This cap closes the aft end of an underwater camera housing at 300 m, where sea water presses on it with 3.0 MPa, and carries every lead that enters. It sits on a flange 114.3 mm outside with an 84 mm bore, a 2 mm face O-ring on a 92 mm circle and six M3 threads on a 108 mm circle; it takes twelve M10 x 1.5 fittings, which have their own O-rings and mostly accept plugs 16 mm in diameter, and a zinc anode 12 mm in diameter on an M4 screw. Neighbouring plugs must not touch, changing the anode must not open a seal, and 20 caps are needed a year.

Twelve fittings and the pressure compete for one disc. Nine ports lie on a 34 mm radius and three on 13.5 mm. The closest centres are 21.8 mm apart, so 16 mm plugs keep 5.8 mm between them.

The disc is 8 mm thick, plus a 2 mm pilot that centres it in the bore and gives the ports 10 mm of thread. When solid it would see 1.24 × 3.0 × (42/10)² = 66 MPa; across the 11.8 mm ligaments that becomes about 122 MPa, under half the yield of 6061-T6. Pressure pushes the cap onto its seal, so the M3 screws only hold it ashore.

The anode's thread lies 50.95 mm from the centre, outside the O-ring and midway between two screws.

The cap is turned, drilled and tapped on the mill, then hard anodised against sea water. That film insulates, so serrated washers under the anode and under the heads of the M3 screws must bite through it, to join the zinc to the cap and the cap to the flange.

The part in FreeCAD (millimetres):

```python
"""Connector cap."""

import math

import FreeCAD as App
import Part
from FreeCAD import Vector

CLEAR = {2: 2.4, 2.5: 2.9, 3: 3.4, 4: 4.5, 5: 5.5, 6: 6.6, 8: 9}
LARGE = dict(od=114.3, id=101.6, seal=104, bore=84, length=300, bolt_r=54, bolts=6, face_r=46, tray_r=45.5, lock=7.2)
ANODE_IN = 6.2
ANODE_ANGLES = {"Connector cap": 270, "Pod cap": 90, "Power cap": 0}  # midway between two screws
CAP = 8
PILOT = 2
PILOT_PLAY = 0.2
LEAD_IN = 0.5
PORT_RINGS = ((34, 9, 90), (13.5, 3, 30))  # radius, count, first angle of the camera tube's ports


def polar(radius, count, first=0):
    return [(radius * math.cos(a), radius * math.sin(a)) for a in (math.radians(first + 360 * k / count) for k in range(count))]


def section(points):
    """A half section (radius, z) to revolve."""
    corners = [Vector(r, 0, z) for r, z in points]
    return Part.Face(Part.makePolygon(corners + corners[:1]))


def bore(places, diameter, depth):
    return [Part.makeCylinder(diameter / 2, depth, place - Vector(0, 0, depth)) for place in places]


def level(points, z):
    return [Vector(x, y, z) for x, y in points]


CAMERA_PORTS = [point for ring in PORT_RINGS for point in polar(*ring)]


def bolt_circle(size):
    return polar(size["bolt_r"], size["bolts"])


def anode_seat(piece, size):
    return polar(size["od"] / 2 - ANODE_IN, 1, ANODE_ANGLES[piece])


def cap_section(size):
    pilot, outside = (size["bore"] - PILOT_PLAY) / 2, size["od"] / 2
    return [(pilot - LEAD_IN, -PILOT), (pilot, LEAD_IN - PILOT), (pilot, 0), (outside, 0), (outside, CAP - LEAD_IN), (outside - LEAD_IN, CAP)]


piece = "Connector cap"
size = LARGE
ports = {10: CAMERA_PORTS}

half = section([(0, -PILOT), *cap_section(size), (0, CAP)])
part = half.revolve(Vector(0, 0, 0), Vector(0, 0, 1), 360)

holes = bore(level(bolt_circle(size), CAP), CLEAR[3], CAP)
holes += bore(level(anode_seat(piece, size), CAP), 4, CAP)
for thread, points in ports.items():
    holes += bore(level(points, CAP), thread, CAP + PILOT)

result = part.cut(holes)
Part.show(result)
```
